The tool spindle of a robot's wrist runs in two bearings, fitted from the front of a square neck. Design the cap that closes the neck and holds the bearings. Datum: the neck's front face, positive forward.

- Neck: 48 mm square, corners R9; bore 37 mm, with an O-ring sunk in its mouth; four M3 threads, 7 mm deep, on a 34 mm square.
- Bearing outer rings: 37 mm, ending at −6.5 mm. A shim of 33 × 36.8 mm, 0.5 mm nominal, lies between them and the cap.
- Lock nut, 32 mm across, turns with the spindle from −6.5 to −0.5 mm.
- Spindle: 18 mm; its seal is 18 × 26 × 4 mm.
- Rotating tool flange, 50 mm across, begins at +7 mm.
- A 6 mm gauge must find the spindle's zero on the cap's rim.
- Pull on the bearings: 500 N.
- Grease inside, spatter outside. 250 a year.

Only 7 mm separates the neck from the turning flange, so the plate is 6 mm thick and its M3 screws are countersunk. It follows the neck's 48 mm outline.

Behind the plate a thin spigot, 36.96 mm outside and 33 mm inside, reaches 6 mm into the bore. It centres the cap and presses on the outer rings through the shim. Its bore leaves the lock nut 0.5 mm all round. Peeling the shim takes up the tolerances, so the spigot's length need not be matched to each neck. Four M3 at about 2 kN each hold far more than the 500 N pull.

The seal is pressed into a 26 mm seat from behind. A lip with a 19 mm hole remains in front and shields it from spatter. A notch 1.3 mm deep in the rim takes the zero gauge. The square plate with its round spigot is milled from aluminium bar in two set-ups.

The model, in FreeCAD:

```python
"""Neck cap."""

import FreeCAD as App
import Part
from FreeCAD import Vector

PLAY = 0.04
LEAD_IN = 0.5
SHIM = {"bought": 1, "gap": 0.5, "leaf": 0.025}  # a laminated shim is bought thicker than its gap can be, and peeled until it is at most one leaf over the gap that is measured at assembly
CLEARANCE = {3: 3.4, 4: 4.5, 5: 5.5, 6: 6.6, 8: 9, 10: 11, 12: 13.5, 16: 18}
BEARINGS = {"686": (6, 13, 5), "688": (8, 16, 5), "688A": (8, 16, 4), "698": (8, 19, 6), "6801": (12, 21, 5), "63801": (12, 21, 7), "6807": (35, 47, 7), "6905": (25, 42, 9),
            "71904": (20, 37, 9), "K08008": (80, 96, 8)}  # bore, outside and width; the neck's two are 71904, with angular contact
ZERO_NOTCH = 6
ZERO_DEPTH = 1.3
DRUM_HALF, NECK_HALF, NECK_ROUND, NECK_FRONT, NECK_CAP, CAP_SCREWS = 24, 24, 9, 80, 6, 34
NECK_BEARINGS = (47, 64.5)
NECK_BORE = 33
NECK_SEAL = (18, 26, 4)


def corners(w, h, u=0, v=0):
    return [(u + a * w / 2, v + b * h / 2) for a, b in ((-1, -1), (1, -1), (1, 1), (-1, 1))]


def rod(d, start, end, u=0, v=0):
    return Part.makeCylinder(d / 2, end - start, Vector(u, v, start))


def rim_notch(radius, start, end, depth=ZERO_DEPTH):
    """A notch that runs along Z, in the rim on +Y."""
    return rod(ZERO_NOTCH, start, end, 0, radius - depth + ZERO_NOTCH / 2)


def sunk(points, size, thick):
    """Holes for ISO 10642 screws in the top of a plate."""
    d, countersink = CLEARANCE[size], 2.24 * size
    sink = (countersink - d) / 2
    tools = []
    for u, v in points:
        tools.append(rod(d, -1, thick - sink, u, v))
        tools.append(Part.makeCone(d / 2, countersink / 2, sink, Vector(u, v, thick - sink)))
    return tools


NECK_END_BEARING = NECK_BEARINGS[1] + BEARINGS["71904"][2]
CAP_SPIGOT = NECK_FRONT - NECK_END_BEARING - SHIM["gap"]


def neck_cap_pockets():
    shaft, seat, width = NECK_SEAL
    return [rod(NECK_BORE, -CAP_SPIGOT - 1, 0),
            Part.makeCone(seat / 2 + LEAD_IN, seat / 2, LEAD_IN),
            rod(seat, LEAD_IN, width + 0.5),
            rod(shaft + 1, NECK_CAP - 2, NECK_CAP + 0.5),
            rim_notch(NECK_HALF, -0.5, NECK_CAP + 0.1)]


def neck_cap_holes():
    return sunk(corners(CAP_SCREWS, CAP_SCREWS), 3, NECK_CAP)


pilot = (BEARINGS["71904"][1] - PLAY) / 2

plate = Part.makeBox(2 * DRUM_HALF, 2 * NECK_HALF, NECK_CAP, Vector(-DRUM_HALF, -NECK_HALF, 0))
plate = plate.makeFillet(NECK_ROUND, [e for e in plate.Edges if e.BoundBox.ZLength > NECK_CAP / 2])

spigot = rod(2 * pilot, -CAP_SPIGOT, 0)
spigot = spigot.makeChamfer(LEAD_IN, [e for e in spigot.Edges if abs(e.CenterOfMass.z + CAP_SPIGOT) < 0.01])

cap = plate.fuse(spigot).removeSplitter()
for tool in neck_cap_pockets() + neck_cap_holes():
    cap = cap.cut(tool)

result = cap.removeSplitter()
Part.show(result)
```
